Tools of up to 50 kg are bolted to a robot's last axis through this part, and rental customers change them often. Its front must follow ISO 9409-1-80-6-M8: 100 mm outside, a 50 mm recess 6 mm deep, six M8 threads on an 80 mm circle from 0°, and an 8 mm dowel on that circle at 90°. The reducer's output face lies 12 mm behind the front; it is 90 mm across, with M8 threads on a 70 mm circle at 30, 150, 210, 270 and 330°, a 6 mm dowel 19 mm from the axis at 90°, and a grease plug at its centre that must stay within reach. The drive's peak torque is 395 N m. Annual quantity: 400.

Customers will wear the threads first, so the flange is 42CrMo4 and not aluminium. It is turned, its holes are cut on the mill, and it is blackened.

With only 12 mm between the two faces, the five M8 heads sink 8.5 mm and clamp a 3.5 mm floor. By friction they hold about 0.15 × 25 kN × 5 × 0.035 m = 660 N m, above the 395 N m peak. That thin floor is the part's tightest spot.

A 3 mm skirt, bored to 90 mm, fits over the reducer's output and centres the flange. The 6 mm dowel only sets the angle, so it stands in a slot that points at the centre and does not fight the skirt.

A 25 mm hole through the middle reaches the grease plug without removing the flange. A small drilled mark on the rim shows the axis' zero.

CAD program (CadQuery, mm):

```python
"""Tool flange."""

import math
import cadquery as cq


def polar(r, angle):
    return r * math.cos(math.radians(angle)), r * math.sin(math.radians(angle))


def at_angles(d, angles):
    return [polar(d / 2, a) for a in angles]


def circle_of(d, count, start=0):
    return at_angles(d, [start + 360 * k / count for k in range(count)])


CLEAR = {3: 3.4, 4: 4.5, 5: 5.5, 6: 6.6, 8: 9, 10: 11, 12: 13.5, 20: 22}
COUNTERBORE = {4: 8, 5: 10, 6: 11, 8: 15, 10: 18, 12: 20, 20: 40}
LEAD_IN = 0.5
HOME_MARK = (3, 1.5)
SLOT_PLAY = 1  # each way, of a dowel that only clocks a piece and stands in a slot
T_UNIT_OUT_D = 90
FLANGE_D, FLANGE_T, FLANGE_SKIRT, FLANGE_PCD, RECESS_D, RECESS = 100, 12, 3, 80, 50, 6
T_OUT_BOLTS = at_angles(70, (30, 150, 210, 270, 330))
T_OUT_BOLT_M, T_OUT_BOLT_GRIP = 8, 3.5
T_OUT_DOWEL = at_angles(38, [90])
T_OUT_DOWEL_D = 6
FLANGE_DOWEL = at_angles(FLANGE_PCD, [90])
FLANGE_DOWEL_D = 8
ADAPTER_BOLTS = circle_of(FLANGE_PCD, 6)
ADAPTER_BOLT_M = 8

flange = (
    cq.Workplane("XY")
    .circle(FLANGE_D / 2)
    .extrude(-FLANGE_T - FLANGE_SKIRT)
    .faces(">Z").workplane(origin=(0, 0, 0))
    .circle(RECESS_D / 2)
    .cutBlind(-RECESS)
    .faces("<Z").workplane(origin=(0, 0, 0))
    .circle(T_UNIT_OUT_D / 2)
    .cutBlind(-FLANGE_SKIRT)
    .faces("<Z or >Z").edges()
    .chamfer(LEAD_IN)
)

flange = (
    flange.faces(">Z").workplane(origin=(0, 0, 0))
    .hole(RECESS_D / 2)
    .pushPoints(ADAPTER_BOLTS)
    .hole(ADAPTER_BOLT_M)
    .pushPoints(FLANGE_DOWEL)
    .hole(FLANGE_DOWEL_D)
    .pushPoints(T_OUT_DOWEL)
    .slot2D(2 * SLOT_PLAY + T_OUT_DOWEL_D, T_OUT_DOWEL_D, 90)
    .cutThruAll()
    .pushPoints(T_OUT_BOLTS)
    .cboreHole(CLEAR[T_OUT_BOLT_M], COUNTERBORE[T_OUT_BOLT_M], FLANGE_T - T_OUT_BOLT_GRIP)
)

home_d, home_depth = HOME_MARK
home = (
    cq.Workplane("XZ", origin=(0, FLANGE_D / 2, 2 - FLANGE_T))
    .circle(home_d / 2)
    .extrude(home_depth)
)

result = flange.cut(home)
```
